A multi-tool's knife blade, which must slice and also cut cord. Datum: pivot, x to the handle's tail, y to its spine.

- Turns on a 5.95 mm barrel between two 0.4 mm washers, in a gap of 3.25 mm.
- Swings from -4° (shut, pointing to the tail) to -180°. A 3 mm pin, 10.2 mm from the pivot at 45°, stops it at both ends.
- Open, a sprung leaf 1.2 mm thick moves in behind the tang. Its end lies at x = 4.6, y = -4 to -9.5, and must hold 3 N m without rattle.
- Shut, a 1.5 mm sprung ball at (6.3, -4.6), 0.4 mm proud, must keep it home.
- The nose of the handle is 13 mm from the pivot; at least 65 mm of blade must show beyond it.
- Shut, the edge stays inside the handle, point short of x = 95, and clears a 10 mm spacer at (85.5, 3). The thumb reaches the blade at x = 36 to 51, below y = -7.4.
- Sweat and food; 60,000 a year.

I blank the blade from 420 stainless strip, drill and slot it soft, then harden and grind it to 2.4 mm. The point lies 86 mm from the pivot, so 73 mm shows beyond the handle.

The faces taper at 4° a side and the edge at 22° a side. Ten scallops near the heel bite into cord; the rest stays plain for slicing.

The tang has a radius of 10.4 mm. A track cut into its rim gives the pin a stop at each end of the 176° swing, and leaves 5.4 mm of metal between itself and the bore. The notch for the leaf comes closer, and leaves 2.6 mm. A horn of 11.5 mm radius backs the open stop. The lock face slopes 8°, so the leaf wedges behind it and takes up play. A 2 mm hole lies slightly off the ball's centre in the shut position, so the ball on its rim draws the blade home.

Two slots pierce the blade near the spine, and the outer one gives the thumb its hold.

The model, in OpenSCAD:

```openscad
// Blade, drawn at 0°, 4° past shut: its edge faces the handle's spine (+y), its own spine -y, and the leaf lies below.

$fn = 96;
LARGE_FN = 720;  // for the wide arcs of edge, spine and grind

BLADE_T = 2.4;
FRONT = [0, 0];
BORE = 6;
DETENT_D = 2;
DETENT_LEAD = 0.35;
STOP_D = 3;
STOP_R = 10.2;
STOP_ANGLE = 45;
TRACK_GAP = 0.3;
BLADE_SHUT = -4;
BLADE_OPEN = -180;
POINT = [86, 0.7];
EDGE_Y = 8.1;
HEEL_X = 9.5;
BELLY_X = 56;
TANG_R = 10.4;
SPINE = [[4.2, -8], [5.4, -12.4, 1.5], [41, -10.7]];
DROP = [64, -7.1];
GRIND_LINE = [[87, -5.3], [55, -2, 250], [HEEL_X, -2]];
GRIND_ANGLE = 4;
EDGE_ANGLE = 22;
HONED = 0.002;
SLOTS = [
    [[9.5, -10.1, 1.1], [26.7, -9.8, 1.1], [24.8, -6.7, 1.1], [11.6, -6.9, 1.1]],
    [[36.8, -9, 1.1], [52.3, -7.5, 1.1], [50, -4.4, 1.1], [38.5, -5.7, 1.1]]
];
SERRATION_X = 15.3;
SERRATION_PITCH = 7.4;
SERRATION_ANGLE = 45;
SCALLOPS = [  // x, radius, depth
    for (k = [0:3]) [SERRATION_X + k * SERRATION_PITCH, 1.8, 1.3],
    for (k = [0:2], side = [-1, 1]) [SERRATION_X + (k + 0.5) * SERRATION_PITCH + side, 0.9, 0.9]
];
HORN_R = 11.5;  // the tang's open stop: its radius, and the angles of its corners and foot
HORN = [231, 239, 252];
LOCK_X = 4.6;
LOCK_Y = -3;
LOCK_SLOPE = 8;
LOCK_FACE = [[0.05 - LOCK_X, 10], [0.05 - LOCK_X, -LOCK_Y + 0.3]];
BLADE_BALL_AT = [6.3, -4.6];

half = BLADE_T / 2;


function polar(r, angle) = r * [cos(angle), sin(angle)];
function degrees(a) = a * 180 / PI;
function unit(v) = v / norm(v);
function xy(c) = [c.x, c.y];

function arc(centre, r, start, end, fn = $fn) =
    let (n = ceil(abs(end - start) / 360 * fn))
    [for (i = [0:n]) centre + polar(r, start + (end - start) * i / n)];

// The centre of the circle through three points.
function circumcentre(a, b, c) =
    let (u = b - a, v = c - a)
    a + [v.y * (u * u) - u.y * (v * v), u.x * (v * v) - v.x * (u * u)] / (2 * cross(u, v));

// An arc at corner p, between sides that leave it along a and b.
function fillet(p, a, b, r) =
    let (
        h = acos(a * b) / 2,
        centre = p + unit(a + b) * r / sin(h),
        from = p + a * r / tan(h) - centre,
        start = atan2(from.y, from.x)
    )
    arc(centre, r, start, start + sign(cross(b, a)) * (180 - 2 * h));

// Round those corners that have a radius.
function rounded(corners) =
    let (n = len(corners))
    [
        for (i = [0:n - 1])
            let (c = corners[i], p = xy(c))
            each (len(c) < 3 ? [p] : fillet(
                p,
                unit(xy(corners[(i + n - 1) % n]) - p),
                unit(xy(corners[(i + 1) % n]) - p),
                c[2]
            ))
    ];

// An outline with straight sides, each corner rounded by its own radius.
module shape(corners) {
    polygon(rounded(corners));
}

// An arched slot whose ends stop a pin of diameter d at two angles.
module track(r, start, end, d, gap) {
    short = degrees(gap / r);
    a = start + short;
    b = end - short;
    w = d / 2 + gap;
    polygon(concat(
        arc([0, 0], r + w, a, b),
        arc(polar(r, b), w, b, b + 180),
        arc([0, 0], r - w, b, a),
        arc(polar(r, a), w, a + 180, a + 360)
    ));
}

// What lies over a face that rises from z towards the spine, along a path that starts at the heel.
// The path is a list of [point, heading].
module bevel(path, z, angle, back, front = 1) {
    slope = tan(angle);
    top = back * slope + 3;
    profile = [[front, -front * slope], [-back, back * slope], [-back, top], [front, top]];
    end = 4 * (len(path) - 1);
    polyhedron(
        points = [
            for (s = path, q = profile)
                let (p = s[0] + polar(q[0], s[1] + 90))
                [p.x, p.y, z + q[1]]
        ],
        faces = concat(
            [[3, 2, 1], [3, 1, 0], [end, end + 1, end + 2], [end, end + 2, end + 3]],
            [
                for (i = [0:4:end - 4], j = [0:3])
                    let (k = (j + 1) % 4)
                    each [[i + j, i + k, i + 4 + k], [i + j, i + 4 + k, i + 4 + j]]
            ]
        ),
        convexity = 4
    );
}

// The hole for a ball, in a piece that has turned by swing; lead: the side of the ball on which its middle lies.
function detent(ball, swing, lead) =
    let (r = norm(ball))
    polar(r, atan2(ball.y, ball.x) + lead * degrees(DETENT_LEAD / r) - swing);

BLADE_DETENT = detent(BLADE_BALL_AT, BLADE_SHUT, -1);

// A path that heads along +x at start and bends to the right, as turn is negative.
function bend(start, r, turn) =
    let (n = ceil(abs(turn) / 360 * LARGE_FN))
    [
        for (i = [0:n])
            let (heading = turn * i / n)
            [start - [0, r] + polar(r, 90 + heading), heading]
    ];

BELLY_TURN = 2 * atan2(POINT.y - EDGE_Y, POINT.x - BELLY_X);
BELLY = bend([BELLY_X, EDGE_Y], (POINT.x - BELLY_X) / sin(-BELLY_TURN), BELLY_TURN);

// Straight from the heel, then one arc to the point, and straight on beyond it.
function cutting_edge(beyond) = concat(
    [[[HEEL_X, EDGE_Y], 0]],
    BELLY,
    [[POINT + polar(beyond, BELLY_TURN), BELLY_TURN]]
);

// Two straight lines with a wide arc between them.
function grind_line() =
    let (
        tip = GRIND_LINE[0],
        middle = xy(GRIND_LINE[1]),
        r = GRIND_LINE[1][2],
        heel = GRIND_LINE[2],
        turn = atan2(tip.y - middle.y, tip.x - middle.x),
        reach = r * tan(abs(turn) / 2)
    )
    concat([[heel, 0]], bend(middle - [reach, 0], r, turn), [[tip, turn]]);

// The spine's arc, from the point through the drop.
function spine_arc() =
    let (
        centre = circumcentre(POINT, DROP, SPINE[2]),
        from = POINT - centre,
        to = SPINE[2] - centre
    )
    arc(centre, norm(from), atan2(from.y, from.x), atan2(to.y, to.x), LARGE_FN);

module blade_outline() {
    difference() {
        union() {
            shape(concat(
                [[0, EDGE_Y]],
                [for (s = BELLY) s[0]],
                spine_arc(),
                [SPINE[1], SPINE[0], FRONT]
            ));
            circle(TANG_R);
            shape([
                FRONT,
                [each polar(HORN_R, HORN[0]), 0.4],
                [each polar(HORN_R, HORN[1]), 2],
                polar(TANG_R - 0.2, HORN[2])
            ]);
        }
        track(STOP_R, STOP_ANGLE - BLADE_SHUT, STOP_ANGLE - BLADE_OPEN, STOP_D, TRACK_GAP);
        // room for the leaf
        shape([
            [-LOCK_X - 0.3, 11],
            [-LOCK_X - 0.3, -LOCK_Y - 0.6, 0.8],
            [-11, -LOCK_Y - 1.4],
            [-11, 11]
        ]);
    }
}

module lock() {
    slope = tan(90 - LOCK_SLOPE);
    low = -half - 0.1 * slope;
    translate([LOCK_FACE[0].x, LOCK_FACE[0].y, 0])
        rotate([90, 0, 0])
            linear_extrude(LOCK_FACE[0].y - LOCK_FACE[1].y)
                polygon([[-0.5, -half + 0.5 * slope], [0.1, low], [0.1, low - 3], [-0.5, low - 3]]);
}

module scallop(x, r, depth) {
    slope = tan(SERRATION_ANGLE);
    translate([x, EDGE_Y + r - depth, -0.5])
        cylinder(h = half + 0.5, r1 = r - 0.5 / slope, r2 = r + half / slope);
}

module blade() {
    difference() {
        linear_extrude(BLADE_T, center = true, convexity = 10)
            difference() {
                blade_outline();
                for (slot = SLOTS) shape(slot);
                circle(d = BORE);
                translate(BLADE_DETENT) circle(d = DETENT_D);
            }

        for (side = [0, 1])
            mirror([0, 0, side]) {
                bevel(grind_line(), half, GRIND_ANGLE, 0.5, 12);
                bevel(cutting_edge(4), HONED, EDGE_ANGLE, 4);
            }

        lock();

        for (s = SCALLOPS) scallop(s[0], s[1], s[2]);
    }
}

blade();
```
